The end of a robot joint must be closed against grinding dust and splashes, yet open quickly when a dealer checks the electronics.

- Datum: the housing's flat rim, 90 mm outside with an 82 mm bore. A chamfer leads into the bore, from 83 mm at the rim to 82 mm at 1 mm down; below it the bore is smooth for at least 6 mm.
- Four M2 threads in the rim, on 86 mm at 45°. Two notches in the rim, 0.8 mm deep, take a blade.
- A coloured ring, 78 mm bore, 90 mm outside and 2.7 mm thick, lies over the edge and takes the screw heads. Its top is 3.5 mm above the rim and should be flush with this part.
- A circuit board 62 mm across lies inside, its upper face 7.1 mm below the rim. Keep 8 mm free above it.
- Sealing to IP54; no load but knocks.
- 900 a year, across three joints of each arm.

The board decides the inside. The cap's face is only 1.5 mm thick, so its inner side lies 2 mm above the rim and leaves 9.1 mm over the board.

Sealing on the flat rim would need many screws to press it evenly. I seal in the bore instead: a skirt 81.9 mm across reaches 4.2 mm down and carries an O-ring of 1.5 mm cord. The groove leaves 1.2 mm between its floor and the bore, which squeezes the cord by a fifth whatever the screws do. Four M2 screws then only keep the cap on.

The edge is a 0.8 mm flange. It lies under the coloured ring, and the blade lifts it from the notches. Inside the ring the face rises to 3.5 mm, with 0.1 mm of gap all round.

The cap is turned from 6061. The groove and the skirt's fit need machining anyway, and metal stands up to spatter. White paint covers the outside.

The part in FreeCAD (millimetres):

```python
"""Large cap, where it stands on the arm's first joint: z points up, out of the joint; the axis is at x = 36, y = 50, and the housing's rim at z = 392.5.
In make_cap itself z = 0 is the joint's seam, 116.5 below the rim."""

import math
import FreeCAD as App
import Part
from FreeCAD import Vector

CLEAR = {2: 2.2, 2.5: 2.9, 3: 3.4, 4: 4.5, 5: 5.5, 6: 6.6, 8: 9, 10: 11, 12: 13}


def polar(radius, angle):
    return (radius * math.cos(math.radians(angle)), radius * math.sin(math.radians(angle)))


def circle_of(pcd, count, start=0):
    return [polar(pcd / 2, start + k * 360 / count) for k in range(count)]


WALL = 4
CAP_T = 3.5
CAP_FLANGE = 0.8
CAP_RING_W = 6

d = 90  # housing
length = 120  # seam to cap face
rise = 65  # seam to the branch's axis
bore = d - 2 * WALL
z_rim = length - CAP_T


def cap_spots():
    return circle_of(d - WALL, 4, 45)


def cap_groove():
    """The O-ring's groove: root diameter, lower and upper flank."""
    return bore - 2.4, z_rim - 3.2, z_rim - 1.2


def cap_profile():
    """(radius, z) corners of the half section."""
    skirt, face = (bore - 0.1) / 2, d / 2 - CAP_RING_W - 0.1
    root, z0, z1 = cap_groove()
    edge = 0.3
    return [
        (0, length - 1.5),
        (face - 1.5, length - 1.5),
        (face - 1.5, z_rim - 1),
        (bore / 2 - 2.5, z_rim - 1),
        (bore / 2 - 2.5, z_rim - 4.2),
        (skirt - edge, z_rim - 4.2),
        (skirt, z_rim - 4.2 + edge),
        (skirt, z0),
        (root / 2, z0),
        (root / 2, z1),
        (skirt, z1),
        (skirt, z_rim),
        (d / 2, z_rim),
        (d / 2, z_rim + CAP_FLANGE),
        (face, z_rim + CAP_FLANGE),
        (face, length - edge),
        (face - edge, length),
        (0, length),
    ]


def make_cap():
    points = [Vector(r, 0, z) for r, z in cap_profile()]
    section = Part.Face(Part.makePolygon(points + points[:1]))
    cap = section.revolve(Vector(0, 0, 0), Vector(0, 0, 1), 360)
    holes = [Part.makeCylinder(CLEAR[2] / 2, CAP_FLANGE + 2, Vector(x, y, z_rim - 1)) for x, y in cap_spots()]
    return cap.cut(holes)


SHOULDER_H = 140
FOOT_H = SHOULDER_H - rise
PLATE_Z = (20, 45)
DISC_T = 6
BASE_TURN = -55
FOOT_TURN = -45  # the foot on the plate
J1_TURN = 4
DECK_Z = 150
J1 = App.Placement(
    Vector(36, 50, DECK_Z + PLATE_Z[1] + DISC_T + FOOT_H),
    App.Rotation(Vector(0, 0, 1), BASE_TURN + FOOT_TURN + J1_TURN),
)

result = make_cap().transformed(J1.toMatrix())
Part.show(result)
```
